The cast base of a robot is open underneath, and its cable room must be shut against dust and splashes (IP54). Design the piece that closes it; 200 a year.

The datum is the column's axis. The opening is symmetrical about x, and half of it runs through (320, 133), (268, 133), (180, 221), (180, 262), (-172, 262), (-202, 173), (-330, 173), with 20 mm corner radii. A flat ledge at least 17 mm wide surrounds it, and the base's feet begin 20 mm outside the opening. M5 threads lie in the ledge at (328, 55), (295, 141), (222, 191), (135, 270), (0, 270), (-135, 270), (-240, 181), (-338, 135), (-338, 45) and their mirror images.

A foam gasket, 2 mm thick when squeezed, goes between. The pedestal's top lies 11 mm below the ledge, and screw heads must clear it. The part carries no load but the gasket's.

Height is the tight point. From 11 mm, the gasket takes 2 mm and a low M5 button head 2.75 mm. With a 2 mm sheet, 4.25 mm stays free over the pedestal.

The sheet only has to press foam between screws that are at most 138 mm apart, so 2 mm of mild steel is enough and needs no folded edge. A fold would use up the free height.

The outline follows the opening, 16 mm outside it. That puts the screws in the middle of the overlap, 8 mm from either edge, and leaves 4 mm to the feet and about 1 mm to the end of the ledge where it is narrowest. The 18 holes are 5.5 mm. Laser cutting makes outline and holes in one go, without a tool, and the sheet is then painted.

The part in build123d (millimetres):

```python
"""Base floor."""

from math import acos, asin, atan2, cos, hypot, pi, sin
from typing import NamedTuple
from build123d import *

X, Y, Z = Vector(1, 0, 0), Vector(0, 1, 0), Vector(0, 0, 1)
BASE_SILL, BASE_FLOOR_T = 12, 2  # the walls' underside, and the sheet that closes it
PITCH = {3: 0.5, 4: 0.7, 5: 0.8, 6: 1, 8: 1.25, 10: 1.5, 12: 1.75, 16: 2, 20: 2.5}
CLEARANCE = {3: 3.4, 4: 4.5, 5: 5.5, 6: 6.6, 8: 9, 10: 11, 12: 13.5, 16: 17.5, 20: 24}


def facing(at, out, along=None):
    """The plane of a face through at, looking along out."""
    out = Vector(out)
    return Plane(at, x_dir=along or (Y if abs(out.X) > 0.99 else X), z_dir=out)


def mirrored(half):
    """Corners on one side of the u axis, followed by their mirror images."""
    return half + [(c[0], -c[1], *c[2:]) for c in reversed(half)]


def belt(*circles):
    """The outline that runs anticlockwise round circles (u, v, r); r < 0 is a hollow bend, r = 0 a sharp corner."""
    runs = []
    for (u0, v0, r0), (u1, v1, r1) in zip(circles, circles[1:] + circles[:1]):
        heading = atan2(v1 - v0, u1 - u0) + asin((r0 - r1) / hypot(u1 - u0, v1 - v0))
        out = Vector(sin(heading), -cos(heading))
        runs.append((Vector(u0, v0) + out * r0, Vector(u1, v1) + out * r1))
    edges = []
    for (start, end), (onward, _) in zip(runs, runs[1:] + runs[:1]):
        edges.append(Edge.make_line(start, end))
        if (onward - end).length > 1e-6:
            edges.append(Edge.make_tangent_arc(end, end - start, onward))
    return Face(Wire(edges))


def outline(*corners):
    """A polygon of corners (u, v) or (u, v, radius)."""
    if sum(a[0] * b[1] - b[0] * a[1] for a, b in zip(corners, corners[1:] + corners[:1])) < 0:
        corners = corners[::-1]
    circles = []
    for before, corner, after in zip(corners[-1:] + corners[:-1], corners, corners[1:] + corners[:1]):
        here = Vector(corner[:2])
        back, on = (Vector(before[:2]) - here).normalized(), (Vector(after[:2]) - here).normalized()
        r = corner[2] if len(corner) > 2 else 0
        centre = here + (back + on).normalized() * (r / sin(acos(back.dot(on)) / 2)) if r else here
        circles.append((centre.X, centre.Y, r if on.cross(back).Z > 0 else -r))
    return belt(*circles)


def disc(d, at=(0, 0)):
    return Face(Wire.make_circle(d / 2, Plane((*at, 0))))


def grown(sketch, by):
    return Face(sketch.outer_wire().offset_2d(by))


def spun(sketch, axis=Z, at=(0, 0, 0)):
    """The sketch (radius, height) revolved about that axis."""
    return facing(at, axis).location * Solid.revolve(Plane.XZ * sketch, 360, Axis.Z)


def cut(*features):
    """Takes holes, seats and faces out of the piece that is being built."""
    if features:
        add([solid for feature in features for solid in feature.solids()], mode=Mode.SUBTRACT)


class Holes(NamedTuple):
    """Like holes in one face: drilled d to depth, then tapped, reamed, counterbored or countersunk."""

    plane: Plane
    spots: list
    d: float
    depth: float
    thread: float = 0
    thread_depth: float = 0
    pitch: float = 0
    sink_d: float = 0
    sink_depth: float = 0  # 0 with a sink_d: a countersink
    reamed: bool = False

    def mouths(self, lift=0):
        return [self.plane.location * Pos(u, v, lift) for u, v in self.spots]

    def solids(self):
        r, rim = self.d / 2, self.sink_d / 2
        side = [(r, 0)]
        if self.thread:
            side = [(self.thread / 2, 0), (self.thread / 2, -self.thread_depth), (r, -self.thread_depth)]
        elif self.sink_depth:
            side = [(rim, 0), (rim, -self.sink_depth), (r, -self.sink_depth)]
        elif rim:
            side = [(rim, 0), (r, r - rim)]
        hole = spun(outline((0, 0), *side, (r, -self.depth), (0, -self.depth - 0.3 * self.d)))
        return [mouth * hole for mouth in self.mouths()]


def tapped(plane, spots, m, depth, pitch=0, through=False):
    pitch = pitch or PITCH[m]
    return Holes(plane, spots, round(m - pitch, 1), depth + (0.5 if through else 3 * pitch), m, depth, pitch)


class Plate(NamedTuple):
    """A piece cut from plate, standing on z = 0: its outline, windows cut with it, and what is drilled or milled after."""

    sketch: Face
    t: float
    windows: list = ()
    cuts: list = ()
    edge: float = 0  # break round the outline and the windows, on both faces


def screw_windows(spots, m):
    return [disc(CLEARANCE[m], spot) for spot in spots]


def bottom(z=0):
    return facing((0, 0, z), -Z)


BASE_ROOM = mirrored([(320, 133, 20), (268, 133, 20), (180, 221, 20), (180, 262, 20), (-172, 262, 20), (-202, 173, 20), (-330, 173, 20)])
BASE_FLOOR_TAPS = tapped(bottom(BASE_SILL), mirrored([(328, 55), (295, 141), (222, 191), (135, 270), (0, 270), (-135, 270), (-240, 181), (-338, 135), (-338, 45)]), 5, 10)
BASE_FLOOR = Plate(grown(outline(*BASE_ROOM), 16), BASE_FLOOR_T, screw_windows(BASE_FLOOR_TAPS.spots, 5))
plate = BASE_FLOOR

with BuildPart() as piece:
    with BuildSketch():
        add(plate.sketch)
        for window in plate.windows:
            add(window, mode=Mode.SUBTRACT)
    extrude(amount=plate.t)
    if plate.edge:
        rims = [wire for face in piece.faces().filter_by(Axis.Z) for wire in face.wires() if wire.length > pi * CLEARANCE[20]]  # no screw holes
        chamfer([edge for rim in rims for edge in rim.edges()], plate.edge)
    cut(*plate.cuts)

result = piece.part
```
